A cover closes the cell bay in the belly of a walking toy and keeps eight AA cells, 184 g in all, in place; a child must need a tool to open it, and no fastener may drop out. Measured from the middle of its rim plane (x forward, y across, z down), the opening is 84.7 mm long at y 0 and 81.6 at its ends, y ±29.9; M3 inserts, 5 mm deep, lie flush with the rim at x ±36.7; the lowest cells lie along y at x ±7.3 and ±21.9 and touch the rim plane. The belly around it reaches about 12 mm below the rim at x -40 and 16 mm from x -5 to 25, and 50,000 covers a year are needed.

The cover carries on the curve of the belly, so it is a bowed plate up to 16 mm deep, moulded in ABS with a 2.2 mm wall. Its ends lean by 3° like the opening, with about 0.4 mm of gap all round.

Two ribs at y ±14 end 0.4 mm below the rim, close under the cells, so that these cannot drop out of their contacts.

The screws must stay with the cover. Each 9 mm boss has a 2.5 mm floor for an M3 x 12 screw, and above it a 5.3 mm deep counterbore for a push-on washer of 5.4 mm. The screw reaches 4.2 mm into its insert, and the washer can travel 4.7 mm before it meets the floor. So the screw comes free of the insert but not of the cover. Deep wells hide the heads from outside.

The model, in CadQuery:

```python
"""Battery cover."""

import math
import cadquery as cq

WALL = 2.4
SHUT_OFF = 3  # lean of the edges of openings
SKIRT = 1  # a lofted body runs so far past its parting
BIG = dict(clear=3.2, well=6.2, boss=9.0, floor=2.5)  # sizes for a 2.9 tapping screw; they also suit the M3 screws of this cover

COVER_X = 42
COVER_Y = 29.5
COVER_SCREWS = [(-36.7, 0), (36.7, 0)]
COVER_SEAT, RETAINER = 5.3, (5.4, 0.4)  # a washer on each screw rides so far in the cover, and keeps the screw in it; its diameter and thickness


def tan(angle):
    return math.tan(math.radians(angle))


def pegs(d, z0, z1, draft=0.6):
    """Round, d across at z0, narrowing toward z1 by the draft; one at each screw."""
    cone = cq.Solid.makeCone(d / 2, d / 2 - (z1 - z0) * tan(draft), z1 - z0)
    return cq.Workplane(origin=(0, 0, z0)).pushPoints(COVER_SCREWS).eachpoint(lambda loc: cone.moved(loc))


def arch(x, half, top, base, slope):
    """The section across X at x: half as wide to each side at its base."""
    high, power, fine = top - base, 2.3, []
    for k in range(401):
        cos = math.cos(k * math.pi / 400)
        rise = math.sin(k * math.pi / 400) ** (2 / power) if 0 < k < 400 else 0
        y = (half - min(slope * high, 0.6 * half) * rise) * math.copysign(abs(cos) ** (2 / power), cos)
        fine.append(cq.Vector(x, y, base + high * rise))
    run = [0]
    for a, b in zip(fine, fine[1:]):
        run.append(run[-1] + (b - a).Length)
    step = run[-1] / 14
    points = [fine[0]]
    for k in range(1, 14):
        i = max(j for j, r in enumerate(run) if r <= step * k)
        points.append(fine[i] + (fine[i + 1] - fine[i]) * ((step * k - run[i]) / (run[i + 1] - run[i])))
    points.append(fine[-1])
    ways = [cq.Vector(0, -slope, way).normalized() * step for way in (1, -1)]
    curve = cq.Edge.makeSpline(points, tangents=ways, parameters=list(range(15)), scale=False)
    return cq.Wire.assembleEdges([curve, cq.Edge.makeLine(points[-1], points[0])])


def even(rows):
    """Rows at even steps, on curves that pass through the given ones and never overshoot them."""
    steps = [math.hypot(b[0] - a[0], max(abs(v - u) for u, v in zip(a[1:], b[1:]))) for a, b in zip(rows, rows[1:])]
    rates = [[(v - u) / h for u, v in zip(a, b)] for a, b, h in zip(rows, rows[1:], steps)]
    slopes = [rates[0], *([2 * p * q / (p + q) if p * q > 0 else 0 for p, q in zip(a, b)] for a, b in zip(rates, rates[1:])), rates[-1]]
    out, count = [], 2 * len(rows) - 2
    for i in range(count):
        s, k = i * sum(steps) / (count - 1), 0
        while k < len(steps) - 1 and s > steps[k]:
            s, k = s - steps[k], k + 1
        t, h = s / steps[k], steps[k]
        out.append(tuple(
            (1 + 2 * t) * (1 - t) ** 2 * a + t * (1 - t) ** 2 * h * p + t * t * (3 - 2 * t) * b + t * t * (t - 1) * h * q
            for a, b, p, q in zip(rows[k], rows[k + 1], slopes[k], slopes[k + 1])
        ))
    return out


def neighbours(rows):
    return [(rows[max(k - 1, 0)], rows[min(k + 1, len(rows) - 1)]) for k in range(len(rows))]


def belly(wall=0.0):
    """A smooth half body along X through rows (x, half, top); with wall, the room inside it."""
    rows = [(-44, 32, 10.5), (-25, 36, 14.5), (-5, 37.5, 16), (25, 37.5, 16), (44, 35, 13)]
    base = -SKIRT
    if wall:
        base -= 0.5
        rows = [
            (r[0], *(r[i] - wall * math.hypot(1, (b[i] - a[i]) / (b[0] - a[0])) for i in (1, 2)))
            for r, (a, b) in zip(rows, neighbours(rows))
        ]
        rows[0] = (rows[0][0] - 0.5, *rows[0][1:])
        rows[-1] = (rows[-1][0] + 0.5, *rows[-1][1:])
    rows = even(rows)
    steep = [min(math.hypot(1, (b[1] - a[1]) / (b[0] - a[0])), 4) for a, b in neighbours(rows)]
    return cq.Workplane(obj=cq.Solid.makeLoft([arch(*r, base, tan(1.5) * s) for r, s in zip(rows, steep)]))


def plan(z):
    """The outline of the cover at z, narrowing upward by the draft."""
    inset = (z + 1) * tan(0.6)
    x = COVER_X - inset / math.cos(math.radians(SHUT_OFF))
    y = COVER_Y - inset
    corner = x - y * tan(SHUT_OFF)
    points = [(x, 0), (corner, y), (-corner, y), (-x, 0), (-corner, -y), (corner, -y), (x, 0)]
    return cq.Sketch().polygon(points).vertices(">Y or <Y").fillet(1.5 - inset).moved(cq.Location(cq.Vector(0, 0, z)))


def battery_cover_skin():
    edge = cq.Workplane("XY").placeSketch(plan(0), plan(20)).loft(ruled=True)
    return belly().intersect(edge).cut(pegs(BIG["well"], COVER_SEAT + BIG["floor"], 50, -0.6))


def battery_cover_room():
    grow = 2 * 17.6 * tan(0.6)
    rib = (
        cq.Workplane("XY", origin=(0, 14, 0.4))
        .rect(60, 1.4)
        .workplane(offset=17.6)
        .rect(60 + grow, 1.4 + grow)
        .loft(ruled=True)
    )
    return (
        belly(WALL - 0.2)
        .cut(pegs(BIG["boss"], -0.5, 50, -0.6))
        .cut(rib)  # keep the cells in
        .cut(rib.mirror("XZ"))
    )


clearances = (
    cq.Workplane("XY", origin=(0, 0, COVER_SEAT - 0.5))
    .pushPoints(COVER_SCREWS)
    .circle(BIG["clear"] / 2)
    .extrude(BIG["floor"] + 0.5)
)

result = (
    battery_cover_skin()
    .cut(battery_cover_room())
    .cut(clearances)
    .cut(pegs(RETAINER[0] + 0.45, -0.5, COVER_SEAT))
)
```
